We need the cross member that closes each end of a spraying robot's steel frame. Measure from its middle. Two long tubes, 40 x 40, butt against its inner face at 200 mm either side, tops flush. The deck lies on top and should be carried well out towards its corners; the rounded skirt leaves 379 mm each side.

On the outer face sit two bumper hangers, 50 wide, at 275 either side. Each brings up to 59 N, acting 122 mm below the member's axis. A scanner bracket, 108 wide, sits on the inner face at 120 to the left. At one end of the robot a 5 mm motor plate also meets the inner face, from 115 to 180 on the right. Sensor leads run along underneath and need a push-in clip (6.5 mm hole) on each side of the middle. Damp air. 240 a year.

The bumper loads twist this member more than they bend it: 59 N x 122 mm is 7.2 N m outside each long tube. A closed section takes that easily. In 40 x 40 x 2 tube the shear stress is 7,200 / (2 x 38² x 2) = 1.2 MPa, where an open channel would wind up. The same 40 mm height also brings its top flush with the long tubes, so the deck lies flat.

I saw it from S235 square tube, 710 long. That carries the deck 55 mm past the hangers and leaves room in the skirt's corners for end plugs. Long tubes, hangers, scanner bracket and motor plate are welded on and the deck only lies on top, so it needs no bolt holes. The only drilling is two 6.5 mm holes in the lower wall, 130 either side of the middle, for the cable clips. It is symmetrical, so one part serves both ends, and it is coated with the welded frame.

The part in FreeCAD (millimetres):

```python
"""End tube."""

import FreeCAD as App
import Part
from FreeCAD import Vector

TUBE, TUBE_WALL, TUBE_R = 40, 2, 4  # frame tube
END_L = 710
PEG_HOLE = 6.5
END_CLIP_X = 130
SIDES = (-1, 1)


def rounded_bar(length, side, r):
    """Square bar along x with rounded long edges, centred on the origin."""
    bar = Part.makeBox(length, side, side, Vector(-length / 2, -side / 2, -side / 2))
    long_edges = [e for e in bar.Edges if e.BoundBox.XLength > length / 2]
    return bar.makeFillet(r, long_edges)


def box_tube(length, side=TUBE, wall=TUBE_WALL, r=TUBE_R):
    """Square tube along x, centred on the origin."""
    return rounded_bar(length, side, r).cut(rounded_bar(length, side - 2 * wall, r - wall))


part = box_tube(END_L)
for s in SIDES:
    part = part.cut(Part.makeCylinder(PEG_HOLE / 2, TUBE_WALL, Vector(s * END_CLIP_X, 0, -TUBE / 2)))

result = part
Part.show(result)
```
